A robot's wrist turns in a fixed sleeve that joins forearm to gear case. All distances run back from the sleeve's front face. Two bearings, 37 mm outside and 7 mm wide, carry the spindle, with a spacer tube 43 mm long and 36.9 mm outside between their outer rings: the front one sits 5 mm deep and stands 2 mm out into the case, and the rear one's back face is at 55 mm. Behind it a retaining ring 33 mm across turns with the spindle. The case has five M3 clearance holes on a 43.5 mm circle. From the rear a plug enters up to its shoulder at 98 mm. Its lands are 47.14 mm across for 15 mm, then 46.34 mm for 9 mm. The second carries a greased 1.5 mm O-ring, 47 mm across when free, in a 44 mm groove. The plug has M4 threads at 86 mm, on three sides a quarter turn apart, the middle one in line with one of the case's holes. A 44.5 mm slip ring reaches forward to 69 mm. Bending is 30 N m at the front and 40 N m at the rear. IP54 outdoors; three a year.

Both bearings must share one line, so their seats are a single 37 mm bore, 55 mm deep and cut in one pass from the front. It ends at a lip of 34 mm bore, which backs the rear bearing's outer ring and clears the turning retaining ring. The sleeve is turned from 6061, 50 mm across and 98 mm long.

The rear socket is bored from the other end in two steps. The mouth is 47.2 mm, so the free O-ring slides past the screw holes without touching their edges. A 15° ramp then leads to 46.4 mm, which squeezes the cord from 1.5 to 1.2 mm, or 20 %. That bore runs on to the lip and clears the slip ring.

The mouth's 1.4 mm wall is the weakest section: 40,000 N mm / 2,526 mm³ = 16 MPa before the three holes. At the front the wall is 6.5 mm, which leaves room for five M3 threads in its middle.

The model, in CadQuery:

```python
"""Wrist sleeve."""

import math
import cadquery as cq

CASE_AT = 364
PITCH = {3: 0.5, 4: 0.7, 5: 0.8, 6: 1, 8: 1.25, 20: 1.5}
CLEAR = {3: 3.4, 4: 4.5, 5: 5.5, 6: 6.6}
SEAL_CUT, MOUTH_CUT, RAMP = 0.4, 1.2, 15  # what the rear socket adds to a nominal 46 mm bore: at the O-ring, and at the screw holes, which the ring passes clear of; the ramp between them, in degrees
B6805 = (25, 37, 7)


def ring_of(radius, count, first=0):
    return [(radius * math.cos(math.radians(first + 360 * k / count)), radius * math.sin(math.radians(first + 360 * k / count))) for k in range(count)]


ROOT_FRONT = 262
TUBE_D, TUBE_WALL = 50, 2
TUBE_BORE = TUBE_D - 2 * TUBE_WALL
PLUG_Z = ROOT_FRONT - CASE_AT
PLUG_NECK = 4
TUBE_MOUTH, TUBE_SEAL = TUBE_BORE + MOUTH_CUT, TUBE_BORE + SEAL_CUT
SLEEVE_Z = PLUG_Z + PLUG_NECK
SLEEVE_SCREW_Z, SIDE_ANGLES = SLEEVE_Z + 12, (90, 180, 270)
PLUG_STEP = SLEEVE_Z + 15
REAR_BEARING_Z = -55
SHOULDER_D, SHOULDER_Z = 34, REAR_BEARING_Z - 3
LEAD = 0.3
SLEEVE_SCREWS = ring_of(21.75, 5, 36)


def tap_drill(m):
    return round(m - PITCH[m] + 0.01, 1)


def tapped(body, points, m, depth):
    """A blind thread, drilled two pitches deeper."""
    holes = cq.Workplane("XY").pushPoints(points)
    thread = holes.circle(m / 2).extrude(-depth)
    drill = holes.circle(tap_drill(m) / 2).extrude(-(depth + 2 * PITCH[m]))
    return body.cut(thread).cut(drill)


outer, mouth, seal = TUBE_D / 2, TUBE_MOUTH / 2, TUBE_SEAL / 2
shoulder, seat = SHOULDER_D / 2, B6805[1] / 2
ramp_end = PLUG_STEP + (mouth - seal) / math.tan(math.radians(RAMP))

sleeve = (
    cq.Workplane("XZ")
    .polyline([
        (outer - LEAD, SLEEVE_Z),
        (outer, SLEEVE_Z + LEAD),
        (outer, -LEAD),
        (outer - LEAD, 0),
        (seat + LEAD, 0),
        (seat, -LEAD),
        (seat, REAR_BEARING_Z),
        (shoulder + LEAD, REAR_BEARING_Z),
        (shoulder, REAR_BEARING_Z - LEAD),
        (shoulder, SHOULDER_Z + LEAD),
        (shoulder + LEAD, SHOULDER_Z),
        (seal, SHOULDER_Z),
        (seal, ramp_end),
        (mouth, PLUG_STEP),
        (mouth, SLEEVE_Z + LEAD),
        (mouth + LEAD, SLEEVE_Z),
    ])
    .close()
    .revolve(360, (0, 0), (0, 1))
)

side_hole = (
    cq.Workplane("YZ", origin=(TUBE_D / 2, 0, SLEEVE_SCREW_Z))
    .circle(CLEAR[4] / 2)
    .extrude(-5)
)
for angle in SIDE_ANGLES:
    sleeve = sleeve.cut(side_hole.rotate((0, 0, 0), (0, 0, 1), angle))

sleeve = tapped(sleeve, SLEEVE_SCREWS, 3, 8.5)

result = sleeve
```
